A red lamp in the tip of each front arm shows which way an aircraft points. This part covers the lamp and lets its light out ahead and to the sides.

Distances are from the motor's axis, heights from the arm's underside.
- The arm's tip is round, of 13 mm radius. Its notch starts 10 mm out, is 4 mm high and 9 mm wide at the top, and its sides lean 3° outward going down.
- The lamp measures 6.2 mm across, 1.5 mm deep and 1.55 mm high. It lies 10.5 to 12 mm out, its underside 1.2 mm up.
- A leg's flange closes the notch from below.
- Rain, sun and knocks; glued in; 800,000 pieces a year.

PC lets light through and is tough enough for knocks at the arm's tip, and it moulds in one small shot. It must be a UV-stabilised grade, for plain PC yellows and turns brittle in the sun.

The piece fills the notch with 0.05 mm free at the sides and on top, and follows its 3° lean, so it slides in easily from below. The leg's flange then keeps it from dropping out. The notch is open at the front, so only the glue keeps the piece from sliding out that way.

For light to the sides, the front stands 1.2 mm out of the arm's round tip, at 14.2 mm radius, and its upper and lower edges are rounded by 1 mm. A pocket from behind takes the lamp with 0.05 mm above and below. It leaves 1.15 mm of PC over and under the lamp, and 2.2 mm in front of it.

The model, in build123d:

```python
"""Arm lens. Origin on the motor's axis, at the underside of the arm."""

import math
from build123d import *

SHUT_OFF = 3
HEAD_R = 13


def rect(x0, x1, y0, y1, r=0):
    return [(x0, y0, r), (x1, y0, r), (x1, y1, r), (x0, y1, r)]


def outline(plan, grow=0.0, z=0.0):
    """The wire through corners (x, y) or (x, y, radius), moved outward by grow."""
    p = [Vector(c[0], c[1], z) for c in plan]
    hand = math.copysign(1, sum(a.X * b.Y - a.Y * b.X for a, b in zip(p, p[1:] + p[:1])))
    corners = []
    for k, c in enumerate(plan):
        a, b = (p[k] - p[k - 1]).normalized(), (p[(k + 1) % len(p)] - p[k]).normalized()
        turn = math.atan2(a.cross(b).Z, a.dot(b))
        out = Vector(a.Y + b.Y, -a.X - b.X).normalized() * hand
        tip, bulge = p[k] + out * (grow / math.cos(turn / 2)), math.copysign(1, turn * hand)
        r = max(c[2] + grow * bulge, 0.15) if len(c) > 2 and c[2] else 0
        leg = r * math.tan(abs(turn) / 2)
        corners.append((tip - a * leg, tip - out * (bulge * r * (1 / math.cos(turn / 2) - 1)), tip + b * leg))
    edges = []
    for k, (start, middle, end) in enumerate(corners):
        if (end - start).length > 1e-6:
            edges.append(Edge.make_three_point_arc(start, middle, end))
        if (corners[(k + 1) % len(p)][0] - end).length > 1e-6:
            edges.append(Edge.make_line(end, corners[(k + 1) % len(p)][0]))
    return Wire(edges)


def prism(plan, z0, z1, draft=0.0, grow=0.0, at=Plane.XY):
    """The plan at z0, drawn to z1; it narrows on the way by draft."""
    if not draft:
        return Solid.extrude(at * Face(outline(plan, grow, z0)), at.z_dir * (z1 - z0))
    return Solid.make_loft([at * outline(plan, grow, z0), at * outline(plan, grow - abs(z1 - z0) * math.tan(math.radians(draft)), z1)], True)


def block(x0, x1, y0, y1, z0, z1, draft=0.0, at=Plane.XY):
    return prism(rect(x0, x1, y0, y1), z0, z1, draft, at=at)


def turned(profile, at=Plane.XY, angle=360):
    """A profile of (radius, z) or (radius, z, corner radius), revolved about z."""
    return at * Solid.revolve(Plane.XZ * Face(outline(profile)), angle, Axis.Z)


def cut(*solids):
    add(list(solids), mode=Mode.SUBTRACT)


with BuildPart() as lens:
    add(block(10.3, 15, -4.45, 4.45, 3.95, 0, -SHUT_OFF) & turned([(0, 0), (HEAD_R + 1.2, 0, 1), (HEAD_R + 1.2, 3.95, 1), (0, 3.95)]))
    cut(block(9, 12, -3.2, 3.2, 1.15, 2.8))

result = lens.part
```
